Boring depth on each of a machine's two heads is set by an adjustable stop on the feed cylinder's rod, which comes up through a fixed steel block, 30 × 46 mm on top with a 17 mm hole. The rod is 16 mm thick up to a shoulder and carries 96 mm of M14 × 1.5 thread above it; with the stop landed on the block, that shoulder must be settable anywhere from 2 to 53 mm above the block's top. Landing takes up to 1,050 N and must also press a switch roller level with the block's top, its furthest corner 33 mm from the rod's axis; the setting has to hold against the motors' vibration, in wood dust, and 600 stops are made a year.

The stop has to screw along the rod, lock there, and reach both block and switch. I turn it in one piece from C45, mill a hexagon on it and blacken it.

Its foot is a disc of 76 mm, 7 mm thick. The disc covers the roller's furthest corner by about 5 mm, which the 32 mm barrel above it could not reach.

The thread sits only in the top 18 mm. Below it a 17 mm bore, 53 mm deep, lets the rod's 16 mm part slide up inside, and that gives the 51 mm of adjustment, 34 turns at 1.5 mm. A thread right down to the disc would stop at the rod's shoulder.

The threaded end is a hexagon, 24 mm across flats, so a spanner can hold it while a locknut is tightened on top. Even there the load is light: 1,050 N over 345 mm² is 3 MPa. The sizes come from reach and grip, not from strength.

CAD program (build123d, mm):

```python
"""Depth sleeve. Stop disc, barrel, and a hexagon that holds the thread."""

from build123d import *

EDGE, LEAD = 0.5, 1
FEED_ROD = 16
ROD_HOLE = FEED_ROD + 1
DISC_D, DISC_T, SLEEVE_D, SLEEVE_L, SLEEVE_AF, SLEEVE_HEX = 76, 7, 32, 53, 24, 18
SLEEVE_CORNERS = 27
DEPTH_THREAD = 14
X, Y, Z = Vector(1, 0, 0), Vector(0, 1, 0), Vector(0, 0, 1)
CUT = Mode.SUBTRACT
STANDING = (Align.CENTER, Align.CENTER, Align.MIN)


def at(point, way=Z):
    """A place whose z axis points along way."""
    return Plane(origin=point, x_dir=Y if abs(Vector(way).X) > 0.9 else X, z_dir=way).location


def boss(d, points, way, length, mode=Mode.ADD):
    with Locations(*[at(p, way) for p in points]):
        Cylinder(d / 2, length, align=STANDING, mode=mode)


def drill(d, points, way, depth):
    boss(d, points, way, depth, CUT)


def tap_through(d, points, way, depth):
    """Tapped holes through a wall, at the thread's major diameter."""
    drill(d, points, way, depth)


def turn(profile, place=Location(), mode=Mode.ADD):
    """Revolves (radius, z) points about the z axis of place."""
    with BuildSketch(Plane.XZ) as half:
        Polygon(*profile, align=None)
    revolve(place * half.sketch, Axis.Z.located(place), mode=mode)


def rims(part, d, *levels):
    """The circular edges of one diameter at the given heights."""
    return [e for e in part.edges().filter_by(GeomType.CIRCLE)
            if abs(2 * e.radius - d) < 0.001 and any(abs(e.arc_center.Z - z) < 0.001 for z in levels)]


def stepped(start, *steps):
    """Revolves (diameter, up to z) steps that follow each other from z = start."""
    starts = [start] + [z for _, z in steps]
    turn([(0, start), *[(d / 2, z) for (d, end), begin in zip(steps, starts) for z in (begin, end)], (0, starts[-1])])


top = SLEEVE_L + SLEEVE_HEX
with BuildPart() as p:
    stepped(0, (DISC_D, DISC_T), (SLEEVE_D, SLEEVE_L), (SLEEVE_CORNERS, top))
    chamfer(rims(p, DISC_D, 0, DISC_T), EDGE)
    chamfer(rims(p, SLEEVE_D, SLEEVE_L) + rims(p, SLEEVE_CORNERS, top), LEAD)
    with BuildSketch(Plane.XY.offset(SLEEVE_L)):
        Circle(SLEEVE_D / 2)
        RegularPolygon(SLEEVE_AF / 2, 6, major_radius=False, mode=CUT)
    extrude(amount=SLEEVE_HEX, mode=CUT)
    drill(ROD_HOLE, [(0, 0, 0)], Z, SLEEVE_L)
    tap_through(DEPTH_THREAD, [(0, 0, 0)], Z, top)

result = p.part
```
